- Holds a robot's cable harness out to the side of its forearm, where it passes the swinging lower arm.
- Datum: centre of a flat, upright steel pad on the forearm's side, 60 mm long and 20 mm high, with two M8 threads at ±16 mm along the forearm.
- Clamp: a plastic block, 76 mm along the forearm, 30 mm deep and 50 mm high. Its middle is 220 mm out from the pad's face. Two M8 screws from above, 58 mm apart along the forearm.
- The harness's axis runs 13 mm below the datum, through the middle of the clamp's height.
- Stay within 60 mm of the datum along the forearm; the lower arm passes on either side.
- Pull from the moving harness: about 150 N.
- Make 200 yearly.

A pad that stands upright and a clamp that lies flat call for an angle, so this is one 6 mm strip of S235 with a single fold. It is laser-cut, folded and painted. Its width of 80 mm covers the 76 mm clamp and stays 20 mm inside the limit on each side.

The shelf runs out under the clamp to 235 mm from the pad's face. Its top lies 38 mm below the datum, which puts the harness at the right height.

At the fold, 150 N × 217 mm = 33 N m. On 80 × 6 mm that is 68 MPa, and the clamp moves about 2.5 mm, the upright leg's bending included. A harness can live with that, so there is no rib.

The clamp's M8 threads are tapped straight into the shelf, so no nuts are needed below. The two screws in the pad sit on one line and resist tipping over only 10 mm, with about 1.7 kN each. They are secured with thread lock.

The model, in FreeCAD:

```python
"""Harness bracket. x runs along the forearm from the bracket's edge, y out from the forearm and z up.
The datum, the centre of the pad's face, lies at (40, 85, 225)."""

import math
import FreeCAD as App
import Part
from FreeCAD import Vector

ELBOW_RISE = 225
FOREARM_D = 150
PAD_T = 10
CROSSING_Y = 305
CROSSING_Z = 212
CROSSING_W = 80
CROSSING_T = 6
CLEAR = {3: 3.4, 4: 4.5, 5: 5.5, 6: 6.6, 8: 9, 10: 11, 12: 13.5, 16: 17.5, 20: 22}


def grid(xs, ys):
    return [(x, y) for x in xs for y in ys]


CLAMP_HOLES, CLAMP_H = grid((0,), (-29, 29)), 50
PAD_HOLES = grid((-16, 16), (0,))
SIDE_PAD = FOREARM_D / 2 + PAD_T
CROSSING = CROSSING_Z - CLAMP_H / 2
BRACKET_KNEE = (FOREARM_D / 2 + PAD_T + CROSSING_T / 2, CROSSING_Z - (CLAMP_H + CROSSING_T) / 2)
HARNESS_BRACKET = [(BRACKET_KNEE[0], ELBOW_RISE + 18), BRACKET_KNEE, (CROSSING_Y + 15, BRACKET_KNEE[1])]
path = HARNESS_BRACKET
thickness = CROSSING_T
length = CROSSING_W

top = path[0][1]
end = path[2][0]
y_out, y_in = path[1][0] - thickness / 2, path[1][0] + thickness / 2
z_out, z_in = path[1][1] - thickness / 2, path[1][1] + thickness / 2
r_in, r_out = 1.5 * thickness, 2.5 * thickness
bend_y, bend_z = y_in + r_in, z_in + r_in


def bend(r):
    """The quarter arc of the knee, from the upright leg to the level one."""
    d = r * math.sqrt(0.5)
    return Part.Arc(Vector(0, bend_y - r, bend_z),
                    Vector(0, bend_y - d, bend_z - d),
                    Vector(0, bend_y, bend_z - r)).toShape()


profile = Part.Wire([
    Part.makeLine(Vector(0, y_out, top), Vector(0, y_out, bend_z)),
    bend(r_out),
    Part.makeLine(Vector(0, bend_y, z_out), Vector(0, end, z_out)),
    Part.makeLine(Vector(0, end, z_out), Vector(0, end, z_in)),
    Part.makeLine(Vector(0, end, z_in), Vector(0, bend_y, z_in)),
    bend(r_in),
    Part.makeLine(Vector(0, y_in, bend_z), Vector(0, y_in, top)),
    Part.makeLine(Vector(0, y_in, top), Vector(0, y_out, top)),
])
sheet = Part.Face(profile).extrude(Vector(length, 0, 0))

cuts = [Part.makeCylinder(CLEAR[8] / 2, CROSSING_T + 3,
                          Vector(CROSSING_W / 2 + x, SIDE_PAD, ELBOW_RISE + y), Vector(0, 1, 0))
        for x, y in PAD_HOLES]
cuts += [Part.makeCylinder(8 / 2, CROSSING_T + 6,
                           Vector(CROSSING_W / 2 - y, CROSSING_Y + x, CROSSING), Vector(0, 0, -1))
         for x, y in CLAMP_HOLES]

result = sheet.cut(cuts)
Part.show(result)
```
